- Holds the fibre lining and heaters in the fixed half of a 1,200 °C split tube furnace.
- Datum: tube axis on the parting face, mid-height; x is depth, -y the rear.
- Lining: 279.6 mm wide, 150 mm deep, z = -322 to 326, inserted from the parting face. Shelves close both ends.
- Six brackets have M4 threads at x = 29.5, y = ±187, z = 0 and ±305. Load: under 245 N, the whole half's estimated weight.
- Six 4 mm heater leads, already fixed in the lining, reach y = -165.5 at x = 66 and 134, z = -87, 81 and 249. Insulating bushes, 18 x 38 mm, sit over them on M3 studs 14 mm above and below.
- Cable pillars need M3 studs on rear side and back; two earths need M5.
- Outer walls stand at y = ±238 and x = 205; 40 mm stays free for air.
- About 220 °C, estimated. Sixty a year.

The leads decide this shell: they already stick out sideways when the lining goes in, so closed holes could not pass them. Three slots 14 mm high therefore run from the rear side's front edge back to x = 141. The bushes later bridge the slots and tie the side together again.

- **Form:** one 1.5 mm sheet, laser-cut and folded to a tray 280 mm wide inside, 0.2 mm clear of the fibre each side.
- **Material:** 304 is left bare, because a powder coat would not last at about 220 °C.
- **Tabs:** three a side reach the brackets. Each is 30 mm high, so the weight acts along its height and not across the thin sheet. Holes of 5.5 mm for M4 allow for welded brackets.
- **Front edge:** between the tabs the sides begin 33.5 mm behind the parting face, which keeps the shell back from the hot joint.
- **Studs:** 3 mm and 5 mm holes take pressed-in studs for bushes, pillars and earths.

The part in CadQuery (millimetres):

```python
"""Fixed inner shell. The lead-outs slide into three slots in its rear side, which the terminal bushes then bridge."""

import cadquery as cq

DECK_Z, TOP_Z = 133, 1295
CHAMBER_H = 720
THIN = 1.5
BEND_R = 2
WIDE = {3: 4, 4: 5.5, 5: 6.5, 6: 8, 8: 10}  # across bends and welds
BOTH = (-1, 1)
WIRE_HOLES = [(-180, 572), (-180, 1018)]
CHAMBER_Z = TOP_Z - CHAMBER_H / 2
LINER_X, LINER_Y, LINER_Z = 150, 140, 322  # depth, half the inside width, half the height without packing
PACKING = (30, 260, 4)  # soft blanket under the upper shelf takes up the scatter of the five blocks
INNER_TOP = LINER_Z + PACKING[2]
ZONE = 168
ZONES = (-ZONE, 0, ZONE)
COIL_L = 150
LEAD_BEND = 6
INNER_BACK, INNER_SIDE = LINER_X + THIN, LINER_Y + THIN
LEAD_Z = COIL_L / 2 + LEAD_BEND
SIDE_LEAD_X = (66, 134)
SIDE_LEADS = [(x, z + LEAD_Z) for z in ZONES for x in SIDE_LEAD_X]
BUSH_D = 14
BUSH_STUDS = [(0, -14), (0, 14)]
SIDE_EARTHS = [(x, -175) for x in SIDE_LEAD_X]
RISER_X, RISER_FOOT, RISER_Z = sum(SIDE_LEAD_X) / 2, -205, [z + 38 for z in ZONES]
SENSOR_CROSS_Y = 95
HEATER_Z, SENSOR_Z = (z + DECK_Z - CHAMBER_Z for _, z in WIRE_HOLES)
PILLARS = [  # on the fixed half's back, the fixed half's side
    [(0, HEATER_Z), *[(s * SENSOR_CROSS_Y, SENSOR_Z) for s in BOTH]],
    [(RISER_X, z) for z in (RISER_FOOT, *RISER_Z)]]
STRIP_X = 28
BRACKET_H = 30
BRACKET_Y = 187
BRACKET_Z = (-305, 0, 305)


def around(centres, pattern):
    return [(x + u, y + v) for x, y in centres for u, v in pattern]


def inner_shell():
    tab, face = BRACKET_Y + 10, STRIP_X + THIN
    outer_r = BEND_R + THIN
    edges = [-LINER_Z, *[z + s * BRACKET_H / 2 for z in BRACKET_Z for s in BOTH], INNER_TOP]
    shell = (
        cq.Workplane("XY", origin=(0, 0, -LINER_Z))
        .moveTo(INNER_BACK, 0)
        .lineTo(INNER_BACK, INNER_SIDE - outer_r)
        .tangentArcPoint((-outer_r, outer_r))
        .lineTo(face + BEND_R, INNER_SIDE)
        .tangentArcPoint((-BEND_R, BEND_R))
        .lineTo(face, tab)
        .lineTo(STRIP_X, tab)
        .lineTo(STRIP_X, LINER_Y + outer_r)
        .tangentArcPoint((outer_r, -outer_r))
        .lineTo(LINER_X - BEND_R, LINER_Y)
        .tangentArcPoint((BEND_R, -BEND_R))
        .lineTo(LINER_X, 0)
        .close()
        .extrude(LINER_Z + INNER_TOP)
        .mirror("XZ", union=True)
    )
    for low, high in zip(edges[::2], edges[1::2]):  # leaves three tabs a side
        shell = shell.cut(
            cq.Workplane("XY", origin=(0, -tab, low)).box(face + 4, 2 * tab, high - low, centered=False)
        )
    return shell.cut(
        cq.Workplane("YZ", origin=(STRIP_X, 0, 0))
        .pushPoints([(s * BRACKET_Y, z) for s in BOTH for z in BRACKET_Z])
        .circle(WIDE[4] / 2)
        .extrude(THIN)
    )


back = cq.Workplane("YZ", origin=(LINER_X, 0, 0))
side = cq.Workplane("XZ", origin=(0, -LINER_Y, 0))

result = (
    inner_shell()
    .cut(back.pushPoints(PILLARS[0]).circle(3 / 2).extrude(THIN))
    .cut(
        side.pushPoints([(0, z + LEAD_Z) for z in ZONES])
        .slot2D(2 * SIDE_LEAD_X[1] + BUSH_D, BUSH_D)
        .extrude(THIN)
    )
)
for places, d in ((around(SIDE_LEADS, BUSH_STUDS) + PILLARS[1], 3), (SIDE_EARTHS, 5)):
    result = result.cut(side.pushPoints(places).circle(d / 2).extrude(THIN))
```
